Six of these legs carry a rescue drone on its two skids, each leaning 20° from the vertical. Along the leg from the skid's axis, the lower socket's floor is at 16.5 mm and the upper one's at 944.9 mm. Both sockets, and two fittings that the leg passes through, are bored 28.7 mm. M5 bolts cross it at 38 and 534.7 mm, in the plane of the lean, and at 681.6 and 916.9 mm, square to that plane. At 681.6 mm a cross tube props it sideways. In the worst landing 713 N pushes straight up on its foot. A bent leg has to be exchanged with hand tools on rough, wet ground. Yearly need: 300.

Because the leg leans, 244 N of the landing load bends it. The moment grows to 166 N m at the cross tube, which is 245 MPa in a 28.575 mm tube with a 1.2 mm wall. The bolt hole at 534.7 mm turns out to be worse. There the moment is 130 N m, but the hole cuts the most stressed sides and leaves about 505 mm³ of section modulus, so the stress is near 260 MPa. Tube in 6061 would be close to its yield; 7075 has nearly twice that, so I use it and keep the thin wall.

The length is 928.4 mm, from socket floor to socket floor. The four holes are 5.5 mm, clearance for M5, so bolts alone hold the leg. A straight one can be drawn out again; a badly bent one may have to be sawn between the fittings.

It is sawn from stock tube, cross-drilled in a jig that sets both hole directions, and anodised against the wet.

The part in build123d (millimetres):

```python
"""Strut. Z runs up the leg from its lower end, which lies 16.5 mm above the skid's axis; X lies in the plane of the lean."""

import math
from build123d import *

ARM_Z = 962  # axis of the arms above the floor
CLEAR = {3: 3.4, 4: 4.5, 5: 5.5, 6: 6.6, 8: 9}  # clearance holes, ISO 273
BLOCK = 66
PLATE_T = 2.28
FLOOR_Z = ARM_Z - BLOCK / 2
BELLY_Z = FLOOR_Z - PLATE_T
SKID_Z = 27.5
SPLAY = 20
GEAR_D = 28.575
GEAR_WALL = 1.2
CROSS_Z, BRACE_Z = 668, 530
TEE_SEAT = 16.5
TEE_BOLT = 38
BOLT_HOLE = CLEAR[5]
SOCKET_SEAT = 12
SOCKET_BOLT = 40


def cos(a):
    return math.cos(math.radians(a))


def facing(point, way):
    """A place for a hole or screw: on a face at that point, which looks that way."""
    return Location(Plane(point, z_dir=way))


def up_strut(z):
    """How far along a strut, from the skid's axis, that height lies."""
    return (z - SKID_Z) / cos(SPLAY)


STRUT_L = up_strut(BELLY_Z) - SOCKET_SEAT - TEE_SEAT
STRUT_BOLTS = [(TEE_BOLT - TEE_SEAT, "X"), (up_strut(BRACE_Z) - TEE_SEAT, "X"), (up_strut(CROSS_Z) - TEE_SEAT, "Y"), (STRUT_L + SOCKET_SEAT - SOCKET_BOLT, "Y")]
d = GEAR_D
length = STRUT_L
bolts = STRUT_BOLTS

with BuildPart() as tube:
    with BuildSketch():
        Circle(d / 2)
        Circle(d / 2 - GEAR_WALL, mode=Mode.SUBTRACT)
    extrude(amount=length)
    for z, across in bolts:
        with Locations(facing((0, 0, z), (across == "X", across == "Y", 0))):
            Cylinder(BOLT_HOLE / 2, 2 * d, mode=Mode.SUBTRACT)

result = tube.part
```
